- Job: hold a fixed wheel axle up against the underside of a suspension arm, so that it can neither turn nor tilt.
- Axle: 16 mm steel with two flats 14 apart, one up and one down. The upper flat lies on the arm. Along its front and rear sides, right through the clamp, run two grooves for the motor's cables, 5 wide, with their floors 2.5 from the axle's centre.
- Arm: 28 wide, with four M6 threads, 15 deep, at ±15 along the arm and ±7 across it, measured from the axle's centre.
- Loads: 12 N m of drive torque about the axle, and 15 N m that tilts it, from a tyre 60 outside the arm's middle.
- Room: an opening in the floor plate, 74 long, centred on the axle.
- Wet floors with disinfectant. The axle must come out for service.
- 400 pieces a year.

The torque has to go through the flats, which are only 7.7 mm wide on a 16 mm axle. On a lever of about 5 mm, 12 N m becomes 2.4 kN, so the clamp must press hard and must not close on the arm first.

The slot is therefore 13.5 deep for an axle 14 high. A gap of 0.5 stays open, and all the force of the four screws goes into the flats. The slot is 16.1 wide, but guides the axle only roughly: the cable grooves take away the widest part of its round sides and leave 15.2. With 0.9 of play over a length of 28, the axle can stand up to 1.8° askew in the slot. The block itself can turn 1.0° more, as its screws have 0.3 of play all round and sit 16.6 from its middle. Together, the axle can stand nearly 3° askew to the arm, and the wheel with it. So it must be set square to the arm's side before the screws are tightened.

The block is 44 long, which leaves about 3.7 mm of metal on each side of the 6.6 mm screw holes. It is as wide as the arm, 28, to resist tilting over the full length of the seat. Its 30 mm height leaves 16.5 under the slot as a stiff bridge. Aluminium bar, sawn, slotted and drilled, does this without special tools.

The model, in build123d:

```python
"""Axle clamp."""

from build123d import *

CLEAR = {3: 3.4, 4: 4.5, 5: 5.5, 6: 6.6, 8: 9}  # ISO 273, medium
AXLE_D = 16
AXLE_FLATS = 14
ARM_W = 28
CLAMP_L, CLAMP_H, CLAMP_GAP, CLAMP_SCREWS = 44, 30, 0.5, [(x, y) for x in (15, -15) for y in (7, -7)]
UP = (Align.CENTER, Align.CENTER, Align.MIN)
CUT = Mode.SUBTRACT


def rod(d, z0, z1, spots=((0, 0),), plane=Plane.XY, mode=Mode.ADD):
    """Round bosses on the piece in hand."""
    with Locations(*[plane.location * Pos(x, y, z0) for x, y in spots]):
        Cylinder(d / 2, z1 - z0, align=UP, mode=mode)


def bore(d, z0, z1, spots=((0, 0),), plane=Plane.XY):
    rod(d, z0, z1, spots, plane, CUT)


def slab(length, width, z0, z1, spots=((0, 0),), plane=Plane.XY, mode=Mode.ADD, corner=0):
    """Rectangular pads or pockets on the piece in hand."""
    with BuildSketch(plane.offset(z0)) as outline:
        with Locations(*spots):
            RectangleRounded(length, width, corner) if corner else Rectangle(length, width)
    extrude(outline.sketch, z1 - z0, dir=plane.z_dir, mode=mode)


with BuildPart() as clamp:
    slab(CLAMP_L, ARM_W, -CLAMP_H, 0)
    slab(AXLE_D + 0.1, ARM_W, CLAMP_GAP - AXLE_FLATS, 0, mode=CUT)
    bore(CLEAR[6], -CLAMP_H, 0, CLAMP_SCREWS)

result = clamp.part
```
